- Carries a four-pole 690 V switch of about 5 kg inside an insulating box without an earth, so that the switch can be built up on the bench and dropped in.
- Datum: the switch's shaft axis, with heights from the wall.
- Box: four bosses with M6 threads at 290 x 290 mm, tops 14 mm from the wall. The box's floor lies 7 mm from the wall.
- Switch: underside 20 mm from the wall, M6 screws at (±120, ±73.5), with nuts behind the plate.
- Screw columns of the box, 15.3 mm in radius, stand at (±168, -168) and (±168, 180).
- A rating label, 52 x 18 mm, goes below the switch.
- If a contact sticks, the user's 50 N m on the handle reaches the plate through the switch. Each throw also ends with up to 10 J on the switch's base.
- Life: 3,000 operations. Quantity: 2,000 a year.

A metal plate could become live here and there is no earth, so the plate is GPO-3, a glass-polyester laminate. It is flat and needs only holes, so it is routed from sheet; at 2,000 a year that saves a large moulding tool.

- **Thickness, 6 mm:** it fills the step from the bosses at 14 mm to the switch at 20 mm, and leaves 7 mm behind for the nuts.
- **Outline, 308 x 310 mm, R2:** it covers the bosses and passes the lower screw columns by more than 4 mm.
- **Holes, 6.6 mm:** four for the box and four for the switch. The switch's feet lie 141 mm from the shaft, so 50 N m puts 50 / (4 x 0.141) = 89 N on each. On 6 x 6 mm of hole edge that is 2.5 MPa.
- Eight spare holes of 8.5 and 5.5 mm lie in line with the boss screws.

The switch lies flat on the plate, which spreads the blow of each throw to OFF. The blow at ON acts away from the wall, and reaches the plate through the four foot screws and their nuts. An endurance test must confirm both.

CAD program (CadQuery, mm):

```python
"""Switch plate. The origin lies on the shaft's axis at the plate's back, 14 mm from the wall; Y points up the wall and Z out of it."""

import cadquery as cq

SIDES = (-1, 1)
M6_CLEAR = 6.6
PLATE_W = 308
PLATE_H = 310
PLATE_T = 6
PLATE_R = 2
PLATE_PITCH = 290
PLATE_SCREWS = [(sx * PLATE_PITCH / 2, sy * PLATE_PITCH / 2) for sx in SIDES for sy in SIDES]
SPARE_HOLES = {94: 8.5, 124: 5.5}
FOOT_AT = (120, 73.5)
FEET = [(sx * FOOT_AT[0], sy * FOOT_AT[1]) for sx in SIDES for sy in SIDES]


def mirrored(x, y):
    return sorted({(sx * x, sy * y) for sx in SIDES for sy in SIDES})


fixings = FEET

plate = (
    cq.Workplane("XY")
    .rect(PLATE_W, PLATE_H)
    .extrude(PLATE_T)
    .edges("|Z")
    .fillet(PLATE_R)
    .faces(">Z")
    .workplane(origin=(0, 0, PLATE_T))
    .pushPoints(PLATE_SCREWS + fixings)
    .hole(M6_CLEAR)
)
for x, d in SPARE_HOLES.items():
    plate = (
        plate.faces(">Z")
        .workplane(origin=(0, 0, PLATE_T))
        .pushPoints(mirrored(x, PLATE_PITCH / 2))
        .hole(d)
    )

result = plate
```
